When a tracked robot climbs a stone, the ground lifts its front idler, and this piece must stop the idler's fork from rising while letting it slide. The fork arm is 4 mm thick and 30 mm high, runs 1 mm from a 3 mm side plate, and is centred on the idler's axis, which moves from 15 mm ahead to 25 mm behind its normal place; the wheel's face is at least 11 mm from the plate. On the axis, an M8 screw through 8.4 mm holes clamps a bronze bush to the arm; the bush is 16 mm across and slides in a slot 16.3 mm high in the plate. The plate has 8.4 mm holes 36 mm above the axis, at 10 mm ahead and 45 and 75 mm behind, reached only from its far side; each piece takes up to 650 N upward in grit and water, and 200 are needed a year.

The arm occupies the space from 1 to 5 mm off the plate. A strip 8 mm thick covers it fully and still leaves at least 3 mm to the wheel.

Bolts can enter only from the plate's far side, so the strip is its own nut: three tapped M8 holes, with over 7 mm of thread in use. With 650 N shared by three bolts, strength isn't the question; wear is. That is why it is a separate bolted piece that can be replaced.

The lower edge lies 15.3 mm above the axis, 0.3 mm clear of the arm. But in a slot 16.3 mm high the bush has only 0.15 mm above it, so the slot would stop the fork first, and the strip would carry nothing until bush or slot had worn by 0.15 mm. The plate's designer is therefore asked for a slot 18 mm high, about the same axis and at the same length: the bush then has 1 mm above it, more than the strip's 0.3 mm and the 0.6 mm that the play of the 8.4 mm holes in plate, arm and bush can add. The strip runs from 25 mm ahead of the axis to 90 mm behind, so it stays over the axle at both ends of the travel. It is laser cut from mild steel plate, tapped and zinc plated, with 3 mm corners.

The part in CadQuery (millimetres):

```python
"""Wear strip. y runs to the rear from the track's middle, and z up from the ground: the idler's axis, in its normal place, is at y = -225, z = 108. x = 0 is the middle of the strip's thickness."""

import cadquery as cq

WHEEL_R, BELT_T, LUG_H = 80, 12, 16
AXLE_Z = WHEEL_R + BELT_T + LUG_H
FORK_H = 30
ARM_GAP = 0.3  # needs the plate's slot to be 18 mm high: at 16.3 mm the bush meets the slot first
STRIP_T, STRIP_Y, STRIP_TOP, STRIP_BOLTS = 8, (-250, -135), 156, [(y, 144) for y in (-235, -180, -150)]

strip_bottom = AXLE_Z + FORK_H / 2 + ARM_GAP

# takes the ground's push on the fork
strip = (
    cq.Workplane("YZ")
    .moveTo(sum(STRIP_Y) / 2, (strip_bottom + STRIP_TOP) / 2)
    .rect(STRIP_Y[1] - STRIP_Y[0], STRIP_TOP - strip_bottom)
    .extrude(STRIP_T / 2, both=True)
    .edges("|X")
    .fillet(3)
    .pushPoints(STRIP_BOLTS)
    .circle(8 / 2)
    .extrude(STRIP_T / 2, both=True, combine="cut")
)

result = strip
```
